Each end of a pool robot's brush roller needs a hub that centres a plastic tube on its steel axle and turns it. From the tube's end face outward, the axle's 10 mm hexagon ends at 5.5 or 6.7 mm and a fixed bearing begins at 7 mm. The tube is ten-sided inside, 37.2 mm across flats, with a slot housing 12.1 mm wide that reaches in to 14.5 mm from the axis. A soft mat of 48 mm root diameter ends level with the tube and must not creep off. The roller takes 0.5 N m at work and 4 N m when jammed, shared by two hubs. It runs under water, so the tube has to fill and drain. The yearly need is 80,000.

Torque passes from hexagon to ten-sided tube by shape alone, so the hub needs no screws. A plug 37 mm across flats and 16 mm long enters the tube, cut away where the slot housing runs. A 48 mm flange, 3 mm thick, covers the ends of tube and mat.

The hexagon bore is 0.1 mm tight over its outer 2.8 mm, which grips the axle, and opens inward to 10.35 mm so that pressing on stays easy. In a jam the hub twists by a degree or so until more of the bore bears.

PP is tough enough for the press fit and indifferent to pool water. The plug is hollow, with walls of about 2 mm, so it moulds evenly. Five 5.6 mm holes in the flange let water in and out; the place of a sixth is taken by the slot housing. The nose ends 5.5 mm from the tube, 1.5 mm clear of the bearing.

The model, in build123d:

```python
"""Brush hub."""

import math
from build123d import *

DRAFT = 1.0
RIB_DRAFT = 0.6
WEB = 3
AXLE_AF = 10
BUSH_LIP = 2
END_PLAY = 0.3
END_FLOAT = 1.2
FRAME_Y = 154
BRUSH_L = 290
BRUSH_ROOT = 24
TUBE_SIDES, TUBE_AF, TUBE_WALL, PLUG_L = 10, 42, 2.4, 16
MAT_GAP, MAT_LIP, MAT_BARB, MAT_DEPTH = 1.6, 2, 0.8, 4  # the two edges of a brush mat hook into a slot of its tube


def polar(r, angle, x=0, y=0):
    return x + r * math.cos(math.radians(angle)), y + r * math.sin(math.radians(angle))


SHOULDER_Y = FRAME_Y - BUSH_LIP - END_PLAY


def lean(length, draft=DRAFT):
    return abs(length) * math.tan(math.radians(draft))


def rod(d, z0, z1, at=(0, 0), draft=0, on=Plane.XY):
    """A round body that is d across at z0 and narrows toward z1."""
    base = Plane((at[0], at[1], z0), z_dir=(0, 0, z1 - z0))
    if draft:
        return on.location * Solid.make_cone(d / 2, d / 2 - lean(z1 - z0, draft), abs(z1 - z0), base)
    return on.location * Solid.make_cylinder(d / 2, abs(z1 - z0), base)


def boss(d, z0, z1, places=((0, 0),), draft=RIB_DRAFT, on=Plane.XY):
    add([rod(d, z0, z1, at, draft, on) for at in places])


def hole(d, z0, z1, places=((0, 0),), draft=0, on=Plane.XY):
    add([rod(d, z0, z1, at, draft, on) for at in places], mode=Mode.SUBTRACT)


def outline(corners, z=0):
    """A closed wire through corners (x, y) or (x, y, radius); z is a height, or a height for each x."""
    height = z if callable(z) else lambda x: z
    flat, runs = [Vector(c[0], c[1]) for c in corners], []
    for k, c in enumerate(corners):
        p, r = flat[k], c[2] if len(c) > 2 else 0
        a, b = (flat[k - 1] - p).normalized(), (flat[(k + 1) % len(flat)] - p).normalized()
        half = math.radians(a.get_angle(b) / 2)
        run = [p + a * (r / math.tan(half)), p + (a + b).normalized() * (r / math.sin(half) - r), p + b * (r / math.tan(half))] if r else [p]
        runs.append([Vector(q.X, q.Y, height(q.X)) for q in run])
    edges = []
    for run, after in zip(runs, runs[1:] + runs[:1]):
        edges += [Edge.make_three_point_arc(*run)] if len(run) == 3 else []
        edges += [Edge.make_line(run[-1], after[0])] if (run[-1] - after[0]).length > 1e-6 else []
    return Wire(edges)


def oblong(x0, x1, y0, y1, r, z=0, inset=0):
    r = max(r - inset, 0.3) if r else 0
    return outline([(x0 + inset, y0 + inset, r), (x1 - inset, y0 + inset, r), (x1 - inset, y1 - inset, r), (x0 + inset, y1 - inset, r)], z)


def stack(*wires):
    return Solid.make_loft(wires, ruled=True)


def block(x0, x1, y0, y1, z0, z1, r=0, draft=0, inset=0):
    """A rounded block of the given plan at z0, which narrows toward z1."""
    return stack(oblong(x0, x1, y0, y1, r, z0, inset), oblong(x0, x1, y0, y1, r, z1, inset + lean(z1 - z0, draft)))


def turned(profile, mode=Mode.ADD, on=Plane.XZ):
    """A profile of corners (radius, z), revolved about z."""
    revolve(Face(on.location * outline(profile)), Axis.Z, mode=mode)


def polygon(sides, af, z=0):
    return outline([polar(af / 2 / math.cos(math.pi / sides), 360 * (k + 0.5) / sides) for k in range(sides)], z)


def prism(sides, af, z0, z1, draft=0):
    return stack(polygon(sides, af, z0), polygon(sides, af - 2 * lean(z1 - z0, draft), z1))


def mat_hook(play=0):
    """Corners of the lip on the +y edge of a brush mat, from the tube's face inward."""
    face, stem = TUBE_AF / 2, MAT_GAP / 2 + MAT_LIP + play
    return [(face, stem), (face - MAT_DEPTH / 2, stem), (face - MAT_DEPTH / 2, stem + MAT_BARB), (face - MAT_DEPTH - play, stem + MAT_BARB)]


def tube_section():
    """Outside and inside of the ten-sided profile, with its slot on +x."""
    ring = lambda af: [polar(af / 2 / math.cos(math.pi / TUBE_SIDES), 360 * (k + 0.5) / TUBE_SIDES) for k in range(TUBE_SIDES)]
    slot = mat_hook(0.1)
    back, half = slot[-1][0] - TUBE_WALL, ring(TUBE_AF - 2 * TUBE_WALL)[0][1]
    return [*ring(TUBE_AF), *((x, -y) for x, y in slot), *slot[::-1]], [*ring(TUBE_AF - 2 * TUBE_WALL), (back, -half), (back, half)]


plug, nose = TUBE_AF - 2 * TUBE_WALL - 0.2, SHOULDER_Y - END_FLOAT - BRUSH_L / 2
with BuildPart() as hub:
    turned([(0, 0), (BRUSH_ROOT, 0), (BRUSH_ROOT, WEB, 0.8), (8.2, WEB), (8, nose), (0, nose)])
    add(prism(TUBE_SIDES, plug, 0, -PLUG_L, RIB_DRAFT))
    add(prism(TUBE_SIDES, plug - 4.4, 0, -PLUG_L, -RIB_DRAFT), mode=Mode.SUBTRACT)
    back, half = tube_section()[1][-1]
    add(block(back - 0.3, TUBE_AF, -half - 0.3, half + 0.3, 0, -PLUG_L, 0, -RIB_DRAFT), mode=Mode.SUBTRACT)  # clears the tube's slot
    boss(16.4, 0, -PLUG_L)
    add(stack(*(polygon(6, AXLE_AF + play, z) for play, z in ((-0.1, nose), (-0.1, nose - 2.8), (0.35, -PLUG_L)))), rotation=(0, 0, 30), mode=Mode.SUBTRACT)  # grips the axle
    hole(5.6, 0, WEB, [polar(12.4, 60 * k) for k in range(1, 6)], -DRAFT)  # the tube floods and drains through these

result = hub.part
```
